- Purpose: the niobium nitride source in a magnetron gun. Plasma wears its front away to coat a wafer.
- Datum: centre of the back, z = 0; the front faces +z.
- Back: soldered with indium out to 25.3 mm radius, onto a copper plate of 50.8 mm diameter whose rim it must match.
- Front: a clamp ring bears on the margin at z = 3.175 mm. Its bore is 48.8 mm at most.
- Seat bore around the rim: 51.0 mm or more.
- Wear: a ring-shaped groove up to 2.5 mm deep, which must not reach the solder.
- Heat: 60 W over the front, about three times the mean under the groove.
- Nitride at least 99% pure and 90% dense, since pores cause arcs and particles.
- Surroundings: argon and nitrogen plasma, 1e-7 mbar base pressure.
- 200 needed yearly.

The density decides the process. Niobium nitride powder of 99.5% purity is hot-pressed, which closes the pores better than firing without pressure; I ask for 96% of full density. Pressing suits a plain cylinder, and diamond grinding then brings it to 50.8 mm diameter and 3.175 mm thickness. There are no holes or steps to start a crack.

A 2.5 mm groove leaves 0.675 mm of nitride over the solder. With a conductivity of about 4 W/mK, the disc drops 29,600 W/m² × 0.003175 m / 4 = 23 K on average, and some 70 K under the groove. That is the part's main risk, so power must rise slowly.

The front edge has a 0.2 mm chamfer against chipping. It still leaves 0.8 mm of flat under a centred 48.8 mm ring. The back edge has only 0.1 mm, so the flat ends at 25.3 mm radius with the solder. The back is metallised so that indium wets it.

CAD program (FreeCAD, mm):

```python
"""Target disc. Hot-pressed and ground ceramic: metallised back at z = 0, sputter face on top."""

import FreeCAD as App
import Part
from FreeCAD import Vector

DIAMETER = 50.8  # fits a 2-inch gun seat
DISC_T = 3.175  # 1/8 inch
EDGE_BREAK = 0.2  # round the sputter face
SEAM_BREAK = 0.1  # round the metallised back

disc = Part.makeCylinder(DIAMETER / 2, DISC_T)

top_edges = [e for e in disc.Edges if abs(e.CenterOfMass.z - DISC_T) < 1e-4]
disc = disc.makeChamfer(EDGE_BREAK, top_edges)

bottom_edges = [e for e in disc.Edges if abs(e.CenterOfMass.z) < 1e-4]
disc = disc.makeChamfer(SEAM_BREAK, bottom_edges)

result = disc
Part.show(result)
```
